Half of a drone camera's housing, the right one, is yours. The datum is on the pitch axis; x forward, y left, z up, in mm.

The left half meets it at y = 8, with a rim from x = -50 to 42 and z = -41 to 40. The yoke's right arm is at y = -52, and its cross bar passes 66 from the axis. The arm carries a fixed 6 mm pivot pin for a 686 bearing (13 x 5), and a 3 mm stop pin that reaches in to y = -47; with the yoke level it stands 11 from the axis, backwards and 30 degrees up. The camera tilts from 45 up to 135 down, and the stop pin must end that travel; the motor can push with 0.25 N m.

Inside goes a zoom block, 42 x 42 x 70, whose 40 mm lens looks out at y = -20, z = 11. Two 14 mm lenses sit at y = -27 and -7, z = -27. The electronics give off several watts, in rain. 1,500 a year.

The electronics need a sealed box that sheds heat, so the shell is die cast in A380 with 1.8 mm walls and eleven low ribs on top. The zoom block spans y = -41 to 1, so with the joint at y = 8 it fits wholly inside this half, and so do all three lens holes.

The rear corners are rounded by 16 mm. They then swing at 58 mm from the pitch axis, clear of the cross bar at 66 mm.

The outer side stands at y = -50, 2 mm from the yoke. A boss behind it takes the bearing, in a seat bored to 12.99 mm and 5 mm deep. Round the seat runs a curved groove, 4 mm wide and 3.5 mm deep, whose ends meet the stop pin. At 11 mm radius the motor presses on it with only 0.25 / 0.011 = 23 N. The groove is blind, with metal behind it, so it lets no water in.

Two dowels and five M2.5 threads in the joint's face locate and hold the other half.

The part in CadQuery (millimetres):

```python
"""Zoom shell."""

import math
import cadquery as cq


def sin(degrees):
    return math.sin(math.radians(degrees))


def cos(degrees):
    return math.cos(math.radians(degrees))


def tan(degrees):
    return math.tan(math.radians(degrees))


AFT = -1
LEFT = (0, 1, 0)
RIGHT = (0, -1, 0)
PITCH, PILOT_PITCHES, HOLE_LEAD = 0.45, 3, 0.6
SMALL_PIN_GRIP = 0.015
BEARING_GRIP = 0.01
ROLL_TILT = 30
PITCH_RANGE = (-135, 45)
PITCH_BEARING = (13 - BEARING_GRIP, 5)
CAMERA_REAR, CAMERA_FRONT, CAMERA_Z, CAMERA_HALF, CAMERA_SEAM, CAMERA_WALL = -50, 42, (-41, 40), 50, 8, 1.8  # from the pitch axis
CAMERA_SCREWS, CAMERA_DOWELS, CAMERA_DOWEL = [(-22, 35.4), (12, 35.4), (-26, -36.4), (6, -36.4), (-45.4, 4)], [(-5, 35.4), (-10, -36.4)], (2, 8)  # x, z
ZOOM_AT = (-20, 11)
ZOOM_D = 40
SMALL_LENSES = [(-27, -27), (-7, -27)]
STOP_PIN = 3
STOP_REACH = 3
PITCH_STOP_R = 11
STOP_GROOVE, STOP_DRAFT = (4, 3.5), 3  # width and depth of the groove for the pitch's pin


def oblong(x0, x1, y0, y1):
    return cq.Sketch().push([((x0 + x1) / 2, (y0 + y1) / 2)]).rect(x1 - x0, y1 - y0).reset()


def prism(sketch, length, draft):
    """The sketch, in x and z, extruded from the seam to the right; it narrows by draft degrees on the way."""
    return (
        cq.Workplane("XY")
        .placeSketch(sketch)
        .extrude(length, taper=draft)
        .rotate((0, 0, 0), (1, 0, 0), 90)
        .translate((0, CAMERA_SEAM, 0))
    )


def camera_block(inset=0.0):
    """The outside of the right half of the camera, or the room in it."""
    z0, z1 = CAMERA_Z
    plan = (
        oblong(CAMERA_REAR + inset, CAMERA_FRONT - inset, z0 + inset, z1 - inset)
        .vertices("<X").fillet(16 - inset).reset()
        .vertices(">X").fillet(6 - inset).reset()
    )
    half = prism(plan, CAMERA_SEAM + CAMERA_HALF - inset, 0.8)
    return half.faces("<Y").edges().fillet(4.5 - inset)


def camera_ribs():
    """Cooling ribs on top."""
    top, end = CAMERA_Z[1], 34
    plan = cq.Sketch().push([(x, top - 0.1) for x in range(-26, 17, 4)]).rect(2.2, 2.2).reset()
    return prism(plan, CAMERA_SEAM + end, 0.6)


def camera_boss(x, z):
    """It runs into its wall."""
    if abs(x) > abs(z):
        x0, x1, z0, z1 = x - 9, x + 2.6, z - 2.6, z + 2.6
    else:
        x0, x1 = x - 2.6, x + 2.6
        z0, z1 = sorted((z - math.copysign(2.6, z), 1.3 * z))
    length = CAMERA_SEAM + CAMERA_HALF - 1
    spread = length * tan(0.6)
    tip = oblong(x0, x1, z0, z1).vertices().fillet(2.4).reset()
    foot = oblong(x0 - spread, x1 + spread, z0 - spread, z1 + spread).vertices().fillet(2.4 + spread).reset()
    return (
        cq.Workplane("XZ", origin=(0, CAMERA_SEAM, 0))
        .placeSketch(tip, foot.moved(cq.Location(cq.Vector(0, 0, length))))
        .loft(ruled=True)
    )


def stop_groove(wall=0.0):
    """The blind groove in the camera's right side, whose ends meet the pitch stop pin; with a wall, the metal round it."""
    (width, depth), (down, up) = STOP_GROOVE, PITCH_RANGE
    play = math.degrees(((width - STOP_PIN) / 2 - STOP_REACH * tan(STOP_DRAFT)) / PITCH_STOP_R)
    first = 180 - ROLL_TILT - up + play
    last = first + up - down - 2 * play
    middle = (first + last) / 2

    def point(r, angle, beyond=0.0):
        return (r * cos(angle) - beyond * sin(angle), r * sin(angle) + beyond * cos(angle))

    mouth = width / 2 + wall
    floor = mouth - (depth + wall) * tan(STOP_DRAFT)
    groove = cq.Workplane("XZ", origin=(0, -CAMERA_HALF, 0))
    for half, offset in ((mouth, 0), (floor, -depth - wall)):
        outer, inner = PITCH_STOP_R + half, PITCH_STOP_R - half
        groove = (
            groove.workplane(offset=offset)
            .moveTo(*point(outer, first))
            .threePointArc(point(outer, middle), point(outer, last))
            .threePointArc(point(PITCH_STOP_R, last, half), point(inner, last))
            .threePointArc(point(inner, middle), point(inner, first))
            .threePointArc(point(PITCH_STOP_R, first, -half), point(outer, first))
            .close()
        )
    return groove.loft(ruled=True)


# bearing boss, groove wall and screw bosses, trimmed to the middle of the camera's wall
bearing_boss = cq.Solid.makeCone(9, 9 + 6.5 * tan(2), 6.5, cq.Vector(0, 7 - CAMERA_HALF, 0), cq.Vector(*RIGHT))
fittings = cq.Workplane(obj=bearing_boss).union(stop_groove(CAMERA_WALL))
for x, z in CAMERA_SCREWS + CAMERA_DOWELS:
    fittings = fittings.union(camera_boss(x, z))
fittings = fittings.intersect(camera_block(CAMERA_WALL / 2))

shell_half = (
    camera_block()
    .union(camera_ribs())
    .cut(camera_block(CAMERA_WALL))
    .union(fittings)
)

# pitch bearing and stop
core = cq.Solid.makeCone(4.9, 4.9 - 5.5 * tan(3), 5.5, cq.Vector(0, -CAMERA_HALF, 0), cq.Vector(*LEFT))  # the inner ring runs clear
bearing_d, bearing_depth = PITCH_BEARING
seat = cq.Workplane("XZ", origin=(0, -CAMERA_HALF, 0)).circle(bearing_d / 2).extrude(-bearing_depth)
shell_half = shell_half.cut(cq.Workplane(obj=core)).cut(stop_groove()).cut(seat)

# dowels and tapped holes in the seam
dowel_d, dowel_length = CAMERA_DOWEL
for places, d, depth in (
    (CAMERA_DOWELS, dowel_d - SMALL_PIN_GRIP, dowel_length / 2 + 0.5 + HOLE_LEAD),
    (CAMERA_SCREWS, 2.5, 7),
    (CAMERA_SCREWS, 2.5 - PITCH, 7 + PILOT_PITCHES * PITCH),
):
    seam = cq.Workplane("XZ", origin=(0, CAMERA_SEAM, 0))
    shell_half = shell_half.cut(seam.pushPoints(places).circle(d / 2).extrude(depth))

# lenses
for places, d in (([ZOOM_AT], ZOOM_D), (SMALL_LENSES, 14)):
    front = cq.Workplane("YZ", origin=(CAMERA_FRONT, 0, 0))
    shell_half = shell_half.cut(front.pushPoints(places).circle((d + 0.5) / 2).extrude(AFT * (3.2 + HOLE_LEAD)))

result = shell_half
```
